We need the sealed body of a wheeled pipe camera crawler, 150 a year. Datum: front axle centre, y aft, z up, mm.

Each side holds shaft bearings (21 outside, 5 wide) at y 0, 66 and 198, outer faces at x ±44; 8 mm idler pins at y 33, 99, 132 and 165; and gears 36 across, 8 wide, under a screwed cover at x ±54. Motors, converter and board need 76 width from y 41 to 292, and 40 height below a screwed lid.

In front, a sonde tube screws in at z −7 (M20 × 1.5, shoulder at y 26, flush with the nose at y −29); no metal may ring it ahead of the shoulder. Behind, at y 303, a socket with a 20 mm spigot enters at z −1. The lowered camera head rolls about an axis at z 55.9: within 51.2 of it ahead of y 16, and within 36 from there to y 26.

Inside: 0.7 bar gas. Outside: sewage to 10 m. Whole crawler under 13 kg; no casting patterns.

Weight and the ban on patterns lead to aluminium 6061-T6 milled from one block, 108 × 332 × 56, and nickel-plated against sewage.

The bay is 76 wide with its floor at z −19. That leaves 9 mm of floor, so blind M3 holes about 7.3 deep stay watertight. The 6 mm wall between bay and gears holds the 5 mm bearings of drive shafts and rear axles; the front pair sits in solid metal. Gear pockets are 10 deep for 8 mm gears.

The front wall is 15 thick to give the sonde tube its thread; the tail wall is 11. The sonde's room is open above through a slot 20 wide, so no closed metal ring surrounds it.

The deck is sunk 7 between two rails, and a stepped well in front has floors at z 13 and 3.5. The rolling head reaches down to z 4.7, which leaves 1.2 above the floor. The tightest place is the rails' upper inner edges, at x ±44 and z 28: they lie 52.1 from the roll axis, which leaves 0.9. The well's rear corners are rounded only from y 17.5 on, behind the head's wide part. The lid's O-ring groove runs round the bay on the sunk deck.

The part in CadQuery (millimetres):

```python
"""Hull."""

import math
import cadquery as cq

PLAY = 0.04  # running and sliding fits, off the shaft
SNUG = 0.015  # holes for bought pins and bearings that only friction holds are this much under size
POINT = 140  # point angle of the carbide drills
PITCH = {2: 0.4, 2.5: 0.45, 3: 0.5, 4: 0.7, 5: 0.8, 6: 1}
SQUEEZE = 0.8  # an O-ring or gasket keeps this share of its thickness
CORD = 1.5  # usual O-ring section
BEARINGS = {"6800": (10, 19, 5), "6801": (12, 21, 5), "6901": (12, 24, 6), "6805": (25, 37, 7), "7200": (10, 30, 9)}
GEAR_M = 1.5
GEAR_Z = 22
GEAR_Y = [k * GEAR_M * GEAR_Z for k in range(7)]
WHEELBASE, DRIVE_Y = GEAR_Y[6], GEAR_Y[2]
IDLERS = (1, 3, 4, 5)
IDLER_PIN = (8, 18)
PIN_TIGHT = 0.025
HULL_HALF, HULL_H = 54, 28
NOSE, NOSE_R = -29, 16
TAIL, TAIL_CHAMFER = 303, 9
DECK_HALF, DECK_STEP = 44, 7  # the deck is sunk between two rails, so that the head can come down into it
WELL_END, WELL = 26, [(39, 13), (30, 3.5)]  # room for the lowered head to roll: half width and floor of each step
BAY_HALF, BAY_FRONT, BAY_END, BAY_FLOOR, BAY_R = 38, 41, 292, -19, 8.5
CASE_X, CASE_R = 44, 18.7  # floor and half height of a gear case
LID_CORD, LID_GROOVE, LID_LAND = 2, 2.5, 2.5
SONDE_Z = -7
TUBE_FLANGE = (26, 3)
TUBE_THREAD = (20, 1.5, 12)
SONDE_SLOT = (10, 0)  # half width and floor; a closed ring of metal round the sonde would short its field
SOCKET_Z = -1
SOCKET_SPIGOT = 20
SOCKET_PCD = 34
VALVE_X = -29
COVER_SCREW_R = 24.6
MOUNT_SCREWS, MOUNT_DOWELS = (64, 80), [(-11, 60), (11, 60)]
BOARD_W = 68
BOARD_L = 64
BOARD_Y = 255
BOARD_INSET = 4
BRICK_SCREWS = [(-23.6, -13.1), (23.6, 13.1)]
BRAKE_AT = (-19.5, 28)
LID_SCREWS, TROUGH_SCREWS = [(x, 38 + 62.5 * k) for x in (-49, 49) for k in range(5)], [(x, 32.5) for x in (-16, 16)]
UP = "XY"
BACK = "ZX"
AHEAD = "XZ"
SIDES = ((1, "YZ"), (-1, "ZY"))


def polar(r, angle):
    return r * math.cos(math.radians(angle)), r * math.sin(math.radians(angle))


def circle_of(r, count, first=0):
    return [polar(r, first + 360 * k / count) for k in range(count)]


def at_height(points, z):
    return [(x, y, z) for x, y in points]


class Holes:
    """Equal holes. kind: flat (flat floor), ream, seat (bored H7), or tap; out: the plane whose normal is the way their mouths face."""

    def __init__(self, name, kind, d, depth, spots, out=UP, through=False, mouth=0, fine=0):
        self.name, self.kind, self.d, self.depth, self.spots = name, kind, d, depth, spots
        self.out, self.through, self.mouth, self.fine = out, through, mouth, fine

    @property
    def pitch(self):
        return self.fine or PITCH[self.d]

    @property
    def drill(self):
        if self.kind == "tap":
            return round(self.d - self.pitch, 2)
        return round(self.d - 0.2, 1) if self.kind == "ream" else self.d

    @property
    def drilled(self):
        """Depth of the drill's full diameter."""
        if self.through or self.kind not in ("tap", "ream"):
            return self.depth
        return self.depth + (2 * self.pitch if self.kind == "tap" else 0.7)


def hole_shape(h):
    r, core = h.d / 2, h.drill / 2
    corners = [(0, 0), (h.mouth / 2, 0), (r, r - h.mouth / 2)] if h.mouth else [(0, 0), (r, 0)]
    if h.through or h.kind in ("flat", "seat"):
        corners += [(r, -h.depth), (0, -h.depth)]
    else:
        corners += [(r, -h.depth), (core, -h.depth)] if core < r else []
        corners += [(core, -h.drilled), (0, -h.drilled - core / math.tan(math.radians(POINT / 2)))]
    return cq.Workplane("XZ").polyline(corners).close().revolve(360, (0, 0, 0), (0, 1, 0)).val()


def drill(body, table):
    """Cuts the holes of a table out of a body."""
    for h in table:
        shape = hole_shape(h)
        places = [cq.Location(cq.Plane.named(h.out, spot)) for spot in h.spots]
        body = body.cut(cq.Compound.makeCompound([shape.moved(place) for place in places]))
    return body


def rounded_box(half, start, end, r, floor, height):
    return (
        cq.Workplane("XY", origin=(0, (start + end) / 2, floor))
        .rect(2 * half, end - start)
        .extrude(height)
        .edges("|Z")
        .fillet(r)
    )


SEAT_X = CASE_X - BEARINGS["6801"][2]
SEAL_Z = HULL_H - DECK_STEP
SHAFT_Y = (0, DRIVE_Y, WHEELBASE)
COVER_SCREWS = [(y, z) for y in (16.5, 71.5, 126.5, 181.5) for z in (-COVER_SCREW_R, COVER_SCREW_R)] + [(-COVER_SCREW_R, 0), (WHEELBASE + COVER_SCREW_R, 0)]
BOARD_POSTS = [(x * (BOARD_W / 2 - BOARD_INSET), y * (BOARD_L / 2 - BOARD_INSET)) for x in (-1, 1) for y in (-1, 1)]
HULL_HOLES = [
    Holes("lid screws", "tap", 3, 5.8, at_height(LID_SCREWS, HULL_H)),
    Holes("trough screws", "tap", 3, 5.8, at_height(TROUGH_SCREWS, SEAL_Z)),
    Holes("mount dowels", "ream", 3 + PLAY / 2, 4.3, at_height(MOUNT_DOWELS, BAY_FLOOR)),
    Holes("floor screws", "tap", 3, 5.8, at_height([(0, y) for y in MOUNT_SCREWS] + [(x, BOARD_Y + y) for x, y in [*BOARD_POSTS, *BRICK_SCREWS, BRAKE_AT]], BAY_FLOOR)),
    Holes("sonde room", "flat", TUBE_FLANGE[0] + 1, WELL_END - NOSE, [(0, NOSE, SONDE_Z)], AHEAD),
    Holes("sonde tube", "tap", TUBE_THREAD[0], BAY_FRONT - WELL_END, [(0, WELL_END, SONDE_Z)], AHEAD, True, fine=TUBE_THREAD[1]),
    Holes("sonde tube seal", "seat", TUBE_THREAD[0] + 3.6, CORD * SQUEEZE, [(0, WELL_END, SONDE_Z)], AHEAD),
    Holes("tether socket", "seat", SOCKET_SPIGOT, TAIL - BAY_END, [(0, TAIL, SOCKET_Z)], BACK, True, SOCKET_SPIGOT + 1),
    Holes("socket screws", "tap", 3, 6.8, [(x, TAIL, SOCKET_Z + z) for x, z in circle_of(SOCKET_PCD / 2, 4, 45)], BACK),
    Holes("fill valve", "tap", 8, TAIL - BAY_END + 1, [(VALVE_X, TAIL, SOCKET_Z)], BACK, True, fine=1),
    *[h for s, out in SIDES for h in (
        Holes("cover screws", "tap", 2.5, 7, [(s * HULL_HALF, y, z) for y, z in COVER_SCREWS], out),
        Holes("idler pins", "ream", IDLER_PIN[0] - PIN_TIGHT, CASE_X - BAY_HALF, [(s * CASE_X, GEAR_Y[k], 0) for k in IDLERS[1:]], out, True),
        Holes("front idler pin", "ream", IDLER_PIN[0] - PIN_TIGHT, CASE_X - BAY_HALF - 0.5, [(s * CASE_X, GEAR_Y[IDLERS[0]], 0)], out),
        Holes("bearing relief", "flat", 18.5, CASE_X - BAY_HALF + 0.5, [(s * CASE_X, y, 0) for y in SHAFT_Y], out),
        Holes("bearing seats", "seat", BEARINGS["6801"][1] - SNUG, CASE_X - SEAT_X, [(s * CASE_X, y, 0) for y in SHAFT_Y], out, mouth=21.8))],
]


def bay(by, floor, height):
    """The room of the bay, with its outline grown."""
    return rounded_box(BAY_HALF + by, BAY_FRONT - by, BAY_END + by, BAY_R + by, floor, height)


def lid_groove():
    depth = LID_CORD * SQUEEZE
    outer = bay(LID_LAND + LID_GROOVE / 2, SEAL_Z - depth, depth)
    return outer.cut(bay(LID_LAND - LID_GROOVE / 2, SEAL_Z - depth, depth))


def gear_case(s):
    return (
        cq.Workplane("YZ", origin=(s * CASE_X, WHEELBASE / 2, 0))
        .slot2D(WHEELBASE + 2 * CASE_R, 2 * CASE_R)
        .extrude(s * (HULL_HALF - CASE_X))
    )


hull = (
    cq.Workplane("XY", origin=(0, NOSE, 0))
    .box(2 * HULL_HALF, TAIL - NOSE, 2 * HULL_H, centered=(True, False, True))
    .edges("|Z and >Y")
    .chamfer(TAIL_CHAMFER)
    .edges("|X and <Y")
    .fillet(NOSE_R)
)
hull = hull.cut(
    cq.Workplane("XY", origin=(0, 0, SEAL_Z)).box(2 * DECK_HALF, 3 * TAIL, DECK_STEP, centered=(True, True, False))
)
for half, floor in (*WELL, SONDE_SLOT):
    hull = hull.cut(rounded_box(half, NOSE - 2 * BAY_R, WELL_END, BAY_R, floor, HULL_H))
hull = hull.cut(bay(0, BAY_FLOOR, 2 * HULL_H))
hull = hull.cut(lid_groove())
for s in (1, -1):
    hull = hull.cut(gear_case(s))

result = drill(hull, HULL_HOLES)
```
